- A motor's stator socket rises through a window in a cast deck with 1 mm of air all round. This part fills the gap and steadies the socket against vibration.
- Datum: top of the deck.
- Window: 8 x 24 mm at the top, corner radius 3 mm, 2.4 mm deep, narrowing downward by 3° a side.
- Socket: 6 x 22 mm, corner radius 2 mm, in the middle of the window.
- A plug goes over the socket afterwards. Its rim, 8.2 x 24.2 mm outside, comes to rest 1.5 mm above the deck.
- It is pushed in by hand from above, once the socket stands in the window, and must not fall through.
- Dry air under a cover, up to about 100 °C.
- 6,000 a year.

The socket can stand a little off centre, so the filler has to give. Nitrile rubber does, and the shape is simple to press in a shut mould that parts under the lip. Nitrile is near its limit at 100 °C. It seals nothing here, so some hardening is acceptable, but ageing should be tested.

The collar follows the window's 3° taper and is 0.2 mm larger on every side. Its tip is squeezed by only 0.07 mm a side as it enters, and the grip grows to 0.2 mm when it is home. At the top its wall is 1.2 mm, in a gap of 1 mm. It is 2.4 mm deep, the full depth of the window. The hole matches the socket at 6 x 22 mm.

A lip of 11 x 27 mm stops the collar on the deck. It is 1.5 mm thick, exactly where the plug's rim comes to rest, so the plug holds the part down and no glue is needed.

The part in build123d (millimetres):

```python
"""Lead grommet."""

from functools import cache
from build123d import *

DRAFT_SHALLOW = 3
PASSAGE_PLAY = 1
PASSAGE_T = 2.4
STATOR_PLUG = dict(w=22, t=6, corner=2, poles=5, pitch=4.2)
GROMMET_LIP, GROMMET_LIP_T, GROMMET_TIGHT = 1.5, 1.5, 0.2


def drafted(sketch, z, height, draft):
    """Prisms that narrow from z, upward or downward."""
    way, prisms = (1 if height > 0 else -1), []
    for face in sketch.faces():
        prism = Solid.extrude(Pos(0, 0, z) * face, (0, 0, height))
        walls = [f for f in prism.faces() if abs(f.normal_at().Z) < 0.5]
        prisms.append(prism.draft(walls, Plane((0, 0, z), z_dir=(0, 0, way)), draft))
    return prisms


def socket_outline(plug, grow=0.0):
    """The section of a single-row socket; its poles lie along y."""
    with BuildSketch() as sketch:
        RectangleRounded(plug["t"] + 2 * grow, plug["w"] + 2 * grow, plug["corner"] + grow)
    return sketch.sketch


def passage_outline(grow=0.0):
    return socket_outline(STATOR_PLUG, PASSAGE_PLAY + grow)


@cache
def make_lead_grommet():
    """A tapered collar that steadies the stator's socket in the deck; the plug holds it down. z = 0 is the underside of its lip."""
    with BuildPart() as grommet:
        extrude(passage_outline(GROMMET_LIP), GROMMET_LIP_T)
        add(drafted(passage_outline(GROMMET_TIGHT), 0, -PASSAGE_T, DRAFT_SHALLOW))
        extrude(socket_outline(STATOR_PLUG), PASSAGE_T, both=True, mode=Mode.SUBTRACT)
    return grommet.part


result = make_lead_grommet()
```
